Needed: the end segment of a prosthetic thumb, which presses a key against the index finger with up to 10 N. The datum is its joint axis, x toward the tip and z toward the pad side. A rubber strip 12 mm wide and 2 mm thick, with low barbs, enters it and ends 11 mm from the axis, rising 6.5° toward the pad side; this joint need not come apart. The segment behind ends 0.7 mm short of the axis. It carries a 4 mm stud centred at z −6.3 that stops the opening, and a block 8 mm wide around z 4 that stops the closing after 45°. A 1.2 mm cord arrives at z 6.2 with 40 N and must be tied off inside, clear of whatever is gripped. A soft pad 15 x 10 x 2 mm, curved to a 20 mm radius, forms the grip face. The tip must also take 25 N backward. Forty a year.

The cord's end shapes this tip. It is tied round a bar 2.9 mm wide, left between two 2.6 mm holes 17 mm from the axis. The bar's top lies 3.2 mm under the pad's face, so the 1.2 mm cord lies 2 mm below whatever is gripped; at the bar's front edge, where the pad slopes down, about 1.3 mm is left. The knot hides in a 4.2 mm pocket underneath. If both legs of the loop pull with 40 N, the bar's two roots shear at about 7 MPa.

The pad sits in a sunk seat round the bar, tilted 16° to follow the tip. The strip goes into a blind pocket with 0.1 mm of play and is glued, which leaves both flanks closed. The pocket's mouth flares so that the rubber can bend.

Toward the pad the joint face is bevelled by 35° to let the thumb close; toward the back it stays nearly square and meets the stud. I print it upright in PETG on that face, with support under the bevel. The tip ends 26.8 mm from the axis.

The part in CadQuery (millimetres):

```python
"""Thumb distal."""

import math
import cadquery as cq

CORD_BORE = 3
LIP_RADIUS, LIP_OVER = 2, 15  # the bend is cut so many degrees past the face
LIP_BEND = LIP_RADIUS + CORD_BORE / 2
HINGE_WEB, HINGE_WIDTH, HINGE_GAP, HINGE_MOUTH = 2, 12, 0.7, 2.1  # thickness, width, axis to the joint's faces, flared depth
SEAT_PLAY = 0.1  # a side, round the hinge
MOUTH_FLARE = 32  # a seat's mouth, in which the web bends
BARB_AT, BARB_LAND, BARB_END, BARB_POINT = 5.5, 1, 11, 0.4
BARB_HIGH = 1 / 8  # of the web's thickness: so low that the web pushes it in, wet with glue, without folding
THUMB_TIE = (0.64, 7.3, 10.5)  # the bar for the cord: share of the tip's length; over the axis, its top and the pad's face
TIE_SPAN, TIE_HOLE = 5.5, 2.6  # the two holes beside it
KNOT_D, KNOT_DEEP = 4.2, 3.6  # the knot's pocket, under the bar's top
PAD_LENGTH, PAD_WIDTH, PAD_THICK, PAD_CORNER = 15, 10, 2, 4.5
PAD_RADIUS, PAD_TILT, PAD_BACK, PAD_PLAY = 20, 16, 1, 0.2  # its middle lies a little behind the bar
EDGE_ROUND = 0.7
NAIL_AT, NAIL_LENGTH, NAIL_WIDTH, NAIL_DEPTH = 0.68, 0.52, 0.64, 0.5  # shares of the tip's length and width; depth
THUMB_LENGTH, THUMB_BEND = 26.8, -13
THUMB_DISTAL_FORM = [(0, 10, 9.9, 9.7), (0.3, 10, 7.2, 10.6), (0.6, 11, 8.8, 10.9), (0.88, 9.2, 9.3, 6.2), (0.99, 4.6, 5.8, 1.6), (1, 0.3, 1.8, -1.2)]
THUMB_DISTAL_FACE = (4, 35)
THUMB_CORD = 6.2
GLUE_LINE = 0.1
FAR = 40  # how far cutting tools reach past a piece


def tan(degrees):
    return math.tan(math.radians(degrees))


def flow(points, at):
    """A point of the cubic B-spline that starts and ends in the first and last of these control points, which lie at 0, 1, 2 ..."""
    points = [cq.Vector(*p) for p in points]
    points = [points[0] * 2 - points[1], *points, points[-1] * 2 - points[-2]]
    k = min(int(at), len(points) - 4)
    t = at - k
    weights = ((1 - t) ** 3, 4 - 6 * t * t + 3 * t ** 3, 4 - 6 * (1 - t) ** 2 + 3 * (1 - t) ** 3, t ** 3)
    return sum((p * (w / 6) for p, w in zip(points[k:], weights)), cq.Vector())


def smooth_ring(poles):
    """The closed uniform cubic B-spline with these control points."""
    following, after = poles[1:] + poles[:1], poles[2:] + poles[:2]
    knots = [(a + b * 4 + c) * (1 / 6) for a, b, c in zip(poles, following, after)]
    tangents = [(poles[2] - poles[0]) * 0.5] + [None] * (len(poles) - 1)
    edge = cq.Edge.makeSpline(knots, tangents=tangents, periodic=True, parameters=range(len(knots) + 1), scale=False)
    return cq.Wire.assembleEdges([edge])


def sculpt(rings, steps=3):
    """A loft through smooth closed sections that flow from ring to ring."""
    sections = [[flow(column, k / steps) for column in zip(*rings)] for k in range(steps * (len(rings) - 1) + 1)]
    return cq.Solid.makeLoft([smooth_ring(s) for s in sections])


def flesh(form, length):
    """The outer body of a segment: full ovals along its axis."""
    oval = [(1.02, -0.51), (1.02, 0.51), (0.51, 1.02), (-0.51, 1.02), (-1.02, 0.51), (-1.02, -0.51), (-0.51, -1.02), (0.51, -1.02)]
    rings = [[(share * length, u * half, (pad - back + v * (pad + back)) / 2) for u, v in oval] for share, half, back, pad in form]
    return cq.Workplane(obj=sculpt(rings))


def joint_gap(face, gap):
    """What a joint takes from the piece that lies ahead of it."""
    lean, bevel = face
    corners = [(gap + tan(lean) * FAR / 2, -FAR / 2), (gap, 0), (gap + tan(bevel) * FAR / 2, FAR / 2), (-FAR, FAR / 2), (-FAR, -FAR / 2)]
    return cq.Workplane("XZ").polyline(corners).close().extrude(FAR / 2, both=True)


def pocket():
    """The blind seat of a hinge's end, ahead of its axis."""
    half, high = HINGE_WEB / 2 + SEAT_PLAY, BARB_HIGH * HINGE_WEB
    deep = HINGE_GAP + HINGE_MOUTH
    side = [
        (0, half + deep * tan(MOUTH_FLARE)),
        (deep, half),
        (BARB_AT - SEAT_PLAY, half),
        (BARB_AT - SEAT_PLAY, half + high),
        (BARB_AT + BARB_LAND, half + high),
        (BARB_END + SEAT_PLAY, half - BARB_POINT),
    ]
    outline = [(x, -z) for x, z in side] + side[::-1]
    return cq.Workplane("XZ").polyline(outline).close().extrude(HINGE_WIDTH / 2 + SEAT_PLAY, both=True)


def cord_bore(bevel, high, foot):
    """The cord's way round the lip on the joint's bevel, and on to the foot of the nearer hole."""
    lip_x, lip_z = HINGE_GAP + (high + LIP_BEND) * tan(bevel), high + LIP_BEND
    turns = [math.radians(turn) for turn in (bevel + LIP_OVER, bevel / 2, 0)]
    start, middle, end = [(lip_x - LIP_BEND * math.sin(t), lip_z - LIP_BEND * math.cos(t)) for t in turns]
    path = cq.Workplane("XZ").moveTo(*start).threePointArc(middle, end).tangentArcPoint(foot, relative=False).wire().val()
    mouth = cq.Plane((start[0], 0, start[1]), (0, 1, 0), (math.cos(turns[0]), 0, -math.sin(turns[0])))
    return cq.Workplane(mouth).circle(CORD_BORE / 2).sweep(path)


def pad_seat():
    """The pad's seat, curved along the finger about an axis under its face, with play and room over it."""
    half = math.degrees((PAD_LENGTH / 2 + PAD_PLAY) / PAD_RADIUS)
    low, high = PAD_RADIUS - 2 * PAD_THICK, PAD_RADIUS + PAD_THICK
    ends = [
        cq.Sketch()
        .rect(2 * radius * tan(half), PAD_WIDTH + 2 * PAD_PLAY)
        .vertices()
        .fillet(PAD_CORNER + PAD_PLAY)
        .moved(cq.Location(cq.Vector(0, 0, radius)))
        for radius in (low, high)
    ]  # its ends are square to its face
    ring = (
        cq.Workplane("XZ")
        .circle(PAD_RADIUS + PAD_THICK / 2)
        .circle(PAD_RADIUS - PAD_THICK - min(PAD_PLAY, GLUE_LINE))
        .extrude(FAR / 2, both=True)
    )
    return (
        cq.Workplane("XY")
        .placeSketch(*ends)
        .loft()
        .intersect(ring)
        .rotate((0, 0, 0), (0, 1, 0), -math.degrees(PAD_BACK / PAD_RADIUS))
        .translate((0, 0, -PAD_RADIUS))
    )


tie_x, floor = THUMB_TIE[0] * THUMB_LENGTH, THUMB_TIE[1]
near_x, foot_z = tie_x - TIE_SPAN / 2, floor - KNOT_DEEP

body = flesh(THUMB_DISTAL_FORM, THUMB_LENGTH)

nail = (
    cq.Workplane("XY", origin=(NAIL_AT * THUMB_LENGTH, 0, -1))
    .ellipse(NAIL_LENGTH * THUMB_LENGTH / 2, NAIL_WIDTH * THUMB_DISTAL_FORM[2][1])
    .extrude(-FAR)
    .cut(body.translate((0, 0, NAIL_DEPTH)))
)

pad = pad_seat().rotate((0, 0, 0), (0, 1, 0), PAD_TILT).translate((tie_x, 0, THUMB_TIE[2]))
seat = pocket().rotate((0, 0, 0), (0, 1, 0), THUMB_BEND / 2)

# the bar round which the cord is tied
slot = cq.Workplane("XY", origin=(tie_x, 0, floor)).slot2D(TIE_SPAN + CORD_BORE, CORD_BORE).extrude(FAR)
feet = cq.Plane((tie_x, 0, foot_z), (0, 1, 0), (0, 0, 1))
holes = cq.Workplane(feet).rarray(1, TIE_SPAN, 1, 2).circle(TIE_HOLE / 2).extrude(FAR)
knots = cq.Workplane(feet).rarray(1, TIE_SPAN, 1, 2).sphere(KNOT_D / 2)
under = cq.Workplane("YZ", origin=(near_x, 0, foot_z)).circle(CORD_BORE / 2).extrude(TIE_SPAN)

result = (
    body.cut(joint_gap(THUMB_DISTAL_FACE, HINGE_GAP))
    .cut(cord_bore(THUMB_DISTAL_FACE[1], THUMB_CORD, (near_x, foot_z)))
    # the edges in which the joint faces meet the flesh and the cord's bore
    .faces("%PLANE")
    .edges("not %LINE")
    .filter(lambda e: e.Center().x < THUMB_LENGTH / 3)
    .fillet(EDGE_ROUND)
    .cut(nail)
    .cut(pad)
    .cut(seat)
    .cut(slot)
    .cut(holes)
    .cut(knots)
    .cut(under)
)
```
